A hand lever needs its pivot. Measure from the middle of the lever, along the pivot's axis.

The lever is a steel block 16 mm wide with an 8.0 mm hole. It sits between two aluminium lugs, reamed to 8.0 mm, whose inner faces are at ±8.4 mm and outer faces at ±14.1 mm, reaching ±14.25 mm at 7 mm above the axis. The block swings 60° and back at every stroke, greased once at assembly.

The worst load is 3 kN across the pin, when someone leans on the lever at its stop. A round cover of 30 mm inside radius surrounds everything; its centre lies 18 mm behind the pivot. The pin must come out with hand tools, to either side, when the pump's seals are changed. Yearly quantity is 10,000.

Wear and bending decide this pin. Half the load, 1.5 kN, acts about 7 mm from the reaction in the block: 11 N·m on a 7.96 mm pin is about 220 MPa. Case-hardened 16MnCr5 gives a hard running surface over a tough core.

The pin is ground to 7.96 mm, 0.04 mm loose in its holes, so it can be pushed out by hand. It has no head. A groove near each end takes a standard E-clip for a 7 mm groove, so the pin leaves to either side.

The grooves start 14.4 mm from the middle, just outside the lugs, and are 0.95 mm wide. At 35 mm long, the pin keeps about 2 mm of solid end beyond each groove and stays inside the cover. Cold forming from wire with rolled grooves suits 10,000 a year. Chamfers of 0.5 mm lead the pin in.

The model, in CadQuery:

```python
"""Pivot pin."""

import cadquery as cq

PIVOT, PIVOT_PIN_D, PIVOT_PIN_L = 8, 7.96, 35
CLIP_GROOVE = 7
CLIP_SLOT = 0.95
CLIP_AT = 14.4
CHAMFER = 0.5


def make_ring(outer, inner, height):
    return cq.Workplane("XY").circle(outer / 2).circle(inner / 2).extrude(height)


pin = (
    cq.Workplane("XY")
    .cylinder(PIVOT_PIN_L, PIVOT_PIN_D / 2)
    .edges("%CIRCLE")
    .chamfer(CHAMFER)
)
for z in (CLIP_AT, -CLIP_AT - CLIP_SLOT):
    pin = pin.cut(make_ring(PIVOT + 1, CLIP_GROOVE, CLIP_SLOT).translate((0, 0, z)))

result = pin
```
